- Job: locks the swivel of a bench vise by pressing up against the underside of a flange in the base.
- Datum: the flange's underside, on the swivel axis.
- The flange's bore is 102 mm; the recess round the ring is 111 mm across; the bench is 16.5 mm below the datum.
- Two M10 screws come down 45 mm either side of the axis. Their tips end 14 mm below the datum, and they turn with the ring.
- Bolt heads hang inside, within 40 mm of the axis along the line square to the two screws.
- Each screw pulls about 3.25 kN; friction on the flange must hold the angle.
- It must drop at least 1 mm to release.
- Quantity: 4,000 a year. Dry workshop.

Friction needs a flat, dry face at the largest radius the recess allows. The ring is 110 mm across, 0.5 mm clear all round, and overlaps the flange in a band 4 mm wide.

It is grey iron, sand cast, with 2 degrees of draft on its sides. One set-up then faces it, trues the top 6 mm of its rim, and drills and taps it. The face stays unpainted.

The body of the ring is only 11 mm wide, from 44 to 55 mm radius, and a 10 mm thread centred at 45 mm would break out of its inner side. Two bosses of 9 mm radius close round the threads and leave at least 3.4 mm of iron. The thickness of 15 mm gives the M10 threads 1.5 diameters, stiffens the ring between its two screws, and leaves 1.5 mm to drop above the bench.

The model, in CadQuery:

```python
"""Clamp ring."""

import math

import cadquery as cq

DRAFT, STOCK = 1, 2
CORNER_R = 3
RING_R0, RING_R1, RING_T, RING_RIM, RING_BOSS_R = 44, 55, 15, 6, 9
LOCK_Y = 45
BOLT_D = 10
lock_spots = [(0, -LOCK_Y), (0, LOCK_Y)]


def draft_at(z):
    """How far the drafted walls have drawn back at height z; the parting is at z = STOCK."""
    return (STOCK - z) * math.tan(math.radians(2 * DRAFT))


def bore_outline(z):
    """The ring's opening at height z, with the two bosses standing into it."""
    back = draft_at(z)
    ring_r = RING_R0 + back
    boss_r = RING_BOSS_R - back
    corner_r = 2 * CORNER_R + back

    # centre of the corner round between the bore and a boss
    from_axis = RING_R0 - 2 * CORNER_R
    from_boss = RING_BOSS_R + 2 * CORNER_R
    cy = (LOCK_Y**2 + from_axis**2 - from_boss**2) / (2 * LOCK_Y)
    cx = math.sqrt(from_axis**2 - cy**2)

    # ends and middle of the corner round
    x1, y1 = cx * ring_r / from_axis, cy * ring_r / from_axis
    x2 = cx * boss_r / from_boss
    y2 = LOCK_Y + (cy - LOCK_Y) * boss_r / from_boss
    ux = cx / from_axis - cx / from_boss
    uy = cy / from_axis + (LOCK_Y - cy) / from_boss
    length = math.hypot(ux, uy)
    xm, ym = cx + corner_r * ux / length, cy + corner_r * uy / length

    return (
        cq.Workplane("XY", origin=(0, 0, z))
        .moveTo(x1, y1)
        .threePointArc((xm, ym), (x2, y2))
        .threePointArc((0, LOCK_Y - boss_r), (-x2, y2))
        .threePointArc((-xm, ym), (-x1, y1))
        .threePointArc((-ring_r, 0), (-x1, -y1))
        .threePointArc((-xm, -ym), (-x2, -y2))
        .threePointArc((0, boss_r - LOCK_Y), (x2, -y2))
        .threePointArc((xm, -ym), (x1, -y1))
        .threePointArc((ring_r, 0), (x1, y1))
        .close()
        .val()
    )


# The clamping face is z = 0
body = (
    cq.Workplane("XZ")
    .polyline(
        [
            (0, 0),
            (RING_R1, 0),
            (RING_R1, -RING_RIM),
            (RING_R1 - 0.5 - draft_at(-RING_RIM), -RING_RIM),
            (RING_R1 - 0.5 - draft_at(-RING_T), -RING_T),
            (0, -RING_T),
        ]
    )
    .close()
    .revolve(360, (0, 0, 0), (0, 1, 0))
)

bore = cq.Solid.makeLoft([bore_outline(-RING_T - STOCK), bore_outline(STOCK)], True)

ring = (
    body.cut(cq.Workplane(obj=bore))
    .faces(">Z")
    .workplane(origin=(0, 0, 0))
    .pushPoints(lock_spots)
    .hole(BOLT_D)
)

result = ring
```
